Design the padding for the left half of a split saddle seat. It sits on a curved steel pan, 2 mm thick, about 350 mm long and 200 wide, whose bare edge must not be felt by thighs or fingers. The pan's edge comes within about 18 mm of the seat's centreline; a mirrored half lies beyond, and the covered halves must stay 5 mm apart. A 0.9 mm vinyl cover is stretched over the padding and turned under the pan, so it shows every sharp edge. The user, up to 120 kg, sits for hours and may lean wholly on this half. Yearly need: 3,000.

Hours of sitting call for an even layer of foam, and a stretched cover calls for round edges. Moulded polyurethane foam gives both in one shot, where cut sheet would need gluing and trimming to follow the pan.

The cushion is about 31 mm thick in the middle and crowned, thinning to about 20 mm over the pan's edge. There it turns down in a half-round rim of 12.5 mm radius, which the cover can follow without a crease.

The underside has a recess that follows the pan, 6 mm deep along the half's own z axis. The pan slopes by about 30 to 45° at its edge, so square to the steel the recess is 4 to 5 mm deep there. The 2 mm steel therefore lies 2 to 3 mm inside the foam's lower edge and is padded all round. The cushion is glued into place there.

At the narrowest place the middle of that rim lies about 17 mm from the centreline. Less 12.5 of foam and 0.9 of cover, 3.6 mm remain, so the gap is about 7 mm.

The part in FreeCAD (millimetres):

```python
"""Left cushion, in its half's own frame: the origin lies 102.5 mm from the seat's centreline, which is toward +x, and z leans 25 degrees outward."""

import math
import FreeCAD as App
import Part
from FreeCAD import Vector

NET_W, NET_L = 280, 420
SADDLE_NET = [  # heights of the pan's control net; rows from nose to tail, columns from the gap outward
    [108, 8, -16, -223, -363],
    [-110, 83, 115, -198, -216],
    [-215, -69, 15, -6, 13],
    [-29, -46, -8, 59, 57],
    [25, 39, 80, 91, 110]]
PAN_EDGE = [(-86, -119), (-104, -170), (-71, -180), (-59, -143), (-13, -102), (64, -42), (114, 31),
            (97, 106), (45, 156), (-32, 183), (-104, 173), (-80, 124), (-67, 18), (-78, -72)]  # control points of its outline
PATCHES = [5, 21, 33, 44, 53, 61]  # the points of the outline, counted on past its start, between which nose, flank, tail, heel and inner side lie
PAD_MID, RIM_R, CROWN = Vector(-15, 50, 0), 12.5, 12
SUNK = Vector(0, 0, 6)  # the pan lies this deep in the foam, which pads its edge


def sin(degrees):
    return math.sin(math.radians(degrees))


def cos(degrees):
    return math.cos(math.radians(degrees))


def saddle(p, up=0):
    """The point `up` above the pan's top face, over the place p of its plan."""
    def height(u, v):
        weight = lambda i, t: math.comb(4, i) * t ** i * (1 - t) ** (4 - i)
        return sum(z * weight(i, u / NET_W + 0.5) * weight(j, v / NET_L + 0.5) for j, row in enumerate(SADDLE_NET) for i, z in enumerate(row))
    z = height(p.x, p.y)
    return Vector(p.x, p.y, z) + Vector(z - height(p.x + 0.01, p.y), z - height(p.x, p.y + 0.01), 0.01).normalize() * up


def pan_outline():
    c = [Vector(x, y, 0) for x, y in PAN_EDGE]
    return [(c[k - 3] * (1 - t) ** 3 + c[k - 2] * (3 * t ** 3 - 6 * t * t + 4) + c[k - 1] * (1 + 3 * t + 3 * t * t - 3 * t ** 3) + c[k] * t ** 3) * (1 / 6)
            for k in range(len(c)) for t in (0, 0.25, 0.5, 0.75)]


def contour(size, up, out=0):
    """Points round the seat half: the pan's outline shrunk to `size`, lifted off the pan and moved outward along it."""
    plan = [PAD_MID + (p - PAD_MID) * size for p in pan_outline()]
    on = [saddle(p) for p in plan]
    return [saddle(p, up) + (on[(k + 1) % len(on)] - on[k - 1]).cross(saddle(p, 1) - on[k]).normalize() * out for k, p in enumerate(plan)]


def spline(p, start, end):
    """A cubic spline that passes the points p at the parameters 0, 1, 2..., with the derivatives `start` and `end` at its ends."""
    n = len(p) - 1
    ways = [start] + [Vector()] * (n - 1) + [end]
    for _ in range(30):  # each round brings the inner derivatives about four times closer to a continuous curvature
        for k in range(1, n):
            ways[k] = ((p[k + 1] - p[k - 1]) * 3 - ways[k - 1] - ways[k + 1]) * 0.25
    after = [a + w * (1 / 3) for a, w in zip(p, ways)]
    before = [a - w * (1 / 3) for a, w in zip(p, ways)]
    poles = [p[0], after[0], *[before[k] * 2 - after[k - 1] for k in range(1, n)], before[n], p[n]]
    curve = Part.BSplineCurve()
    curve.buildFromPolesMultsKnots(poles, [4] + [1] * (n - 1) + [4], [float(k) for k in range(n + 1)], False, 3)
    return curve.toShape()


def loop(points):
    """A closed, smooth curve through a contour's points, with one spline for each patch."""
    p = points * 2
    ways = [((p[k + 1] - p[k - 1]) * 8 - p[k + 2] + p[k - 2]) * (1 / 12) for k in PATCHES]
    return Part.Wire([spline(p[a:b + 1], ways[k], ways[k + 1]) for k, (a, b) in enumerate(zip(PATCHES, PATCHES[1:]))])


def loft(sections):
    return Part.makeLoft(sections, False, False, False, 8).Faces


def pad_contour(size, angle, skin=0):
    """A contour of the padding, `angle` round its rim from the top."""
    return [p - SUNK for p in contour(size, RIM_R + (RIM_R + skin) * cos(angle) + CROWN * (1 - size ** 3), (RIM_R + skin) * sin(angle))]


def pad_top(skin, rim):
    """The crowned top of the padding, lofted from its middle outward, and its edge through the contours `rim`."""
    crown = [pad_contour(size, 30 * size, skin) for size in (0.1, 0.2, 0.4, 0.6, 0.8, 1)]
    middle = Part.Vertex(saddle(PAD_MID, 2 * RIM_R + CROWN + skin) - SUNK)
    return [*loft([middle, *map(loop, crown)]), *band(crown[-1], *rim)]


def band(*contours):
    return loft([loop(c) for c in contours])


def strip(one, other):
    return [Part.makeRuledSurface(a, b) for a, b in zip(loop(one).Edges, loop(other).Edges)]


def pad_underside():
    """The recess for the pan: its roof and its wall."""
    roof = loft([Part.Vertex(saddle(PAD_MID)), *[loop(contour(k / 8, 0)) for k in range(1, 9)]])
    return [*roof, *strip(contour(1, 0), pad_contour(1, 180))]


def make_right_cushion():
    rim = [pad_contour(1, angle) for angle in range(45, 181, 15)]
    shell = Part.makeCompound([*pad_top(0, rim), *pad_underside()])
    shell.sewShape()
    return Part.Solid(shell)


result = make_right_cushion().mirror(Vector(0, 0, 0), Vector(1, 0, 0))
Part.show(result)
```
